Wanted: the closing plate at the back of a small open motor, 1,000 a year. It clamps the rear bearing plate to three spacers, and students look through it.

Datum: the shaft's axis and the face against the bearing plate.
- Bearing plate: 24 mm in radius, 26.5 at the three screws, with 4 mm holes there.
- Screws: M2.5 x 14 button heads, 4.7 across, at 23 mm radius and 120 degrees apart. Each pulls 120 N.
- Spacers: their threaded ends lie 0.5 mm below the datum face, with 7 mm of thread. At least 4.5 mm should be engaged.
- Shaft: 3 mm, turning, stands 2.5 mm past the datum face. Fingers should not reach its end easily.

The screws settle the thickness. With 8 mm sheet, 14 - 8 - 0.5 = 5.5 mm of thread is engaged. In 6 mm sheet the screw would reach 7.5 mm into a 7 mm thread and bottom before it clamped.

The plate also spreads the load. Directly on the bearing plate's 4 mm holes, a 4.7 mm head would have under 5 mm² to press on, or 25 MPa. Here the holes are 2.9 mm, which leaves 10.7 mm² and 11 MPa.

It's clear acrylic, laser cut to the bearing plate's outline so the two edges run flush, with the screw holes drilled in a jig. An 8 mm hole clears the shaft by 2.5 mm all round, and the shaft's end stays 5.5 mm below the outer face.

The model, in CadQuery:

```python
"""Rear plate."""

import math

import cadquery as cq

thick = 8
clear_m25 = 2.9
plate_r = 24
lobe_r = 3.5
spacer_r = 23
shaft_hole = 8


def head_blank():
    """A disc with a lobe for each frame screw."""
    disc = cq.Workplane("XY").circle(plate_r).extrude(thick)
    lobes = (
        cq.Workplane("XY")
        .polarArray(spacer_r, 90, 360, 3)
        .circle(lobe_r)
        .extrude(thick)
    )
    return (
        disc.union(lobes)
        .edges("|Z")
        .filter(
            lambda e: abs(math.hypot(e.Center().x, e.Center().y) - plate_r) < 0.01
            and abs(e.Center().y) > 1
        )
        .fillet(4)
    )


plate = (
    head_blank()
    .faces(">Z")
    .workplane(origin=(0, 0, 0))
    .hole(shaft_hole)
    .faces(">Z")
    .workplane(origin=(0, 0, 0))
    .polarArray(spacer_r, 90, 360, 3)
    .hole(clear_m25)
)

result = plate
```
